An excavator's coupler holds our grapple by two 40 mm pins, each through two upright plates. Each pin needs something at one end that stops it from sliding out or turning, yet lets a fitter draw it with hand tools.

Datum: the pin's axis and the outer face of the 20 mm steel plate at that end. The plate's hole is 40.2 mm, and the pin may run on past the face as far as you need, and may be drilled. Nothing else stands near on that side.

The coupler itself bears sideways on the plates, so the pin feels only friction. Take 5 kN along it. Mud and rain get everywhere. We build 150 grapples, so 300 of these a year.

A ring welded to the plate's outer face, with a bolt across ring and pin, stops sliding and turning at once. One M10 bolt and its locknut free the pin.

The ring is turned from S355 tube, which welds readily to the plate: 54 mm outside, 30 long, bore 40.2 like the plate's hole. It is bored in line with the plate and cross-drilled after welding, so weld distortion doesn't pinch the pin.

The cross hole is 10.5 mm and lies at half length, with 9.75 mm of steel to either end. The bolt bears on two walls of 6.9 mm: 5,000 / (10 × 13.8) = 36 MPa. The bore's ends are chamfered by 0.5 mm, to lead the pin in.

The part in CadQuery (millimetres):

```python
"""Pin collar."""

import cadquery as cq

CARRIER_HOLE = 40.2
COLLAR_D = 54
COLLAR_L = 30

collar = (
    cq.Workplane("XY")
    .circle(COLLAR_D / 2)
    .circle(CARRIER_HOLE / 2)
    .extrude(COLLAR_L)
    .faces("<Z or >Z")
    .edges(cq.selectors.RadiusNthSelector(1))
    .chamfer(1)
    .faces("<Z or >Z")
    .edges(cq.selectors.RadiusNthSelector(0))
    .chamfer(0.5)
)

pin_hole = (
    cq.Workplane("YZ", origin=(0, 0, COLLAR_L / 2))
    .circle(10.5 / 2)
    .extrude(COLLAR_D, both=True)
)

result = collar.cut(pin_hole)
```
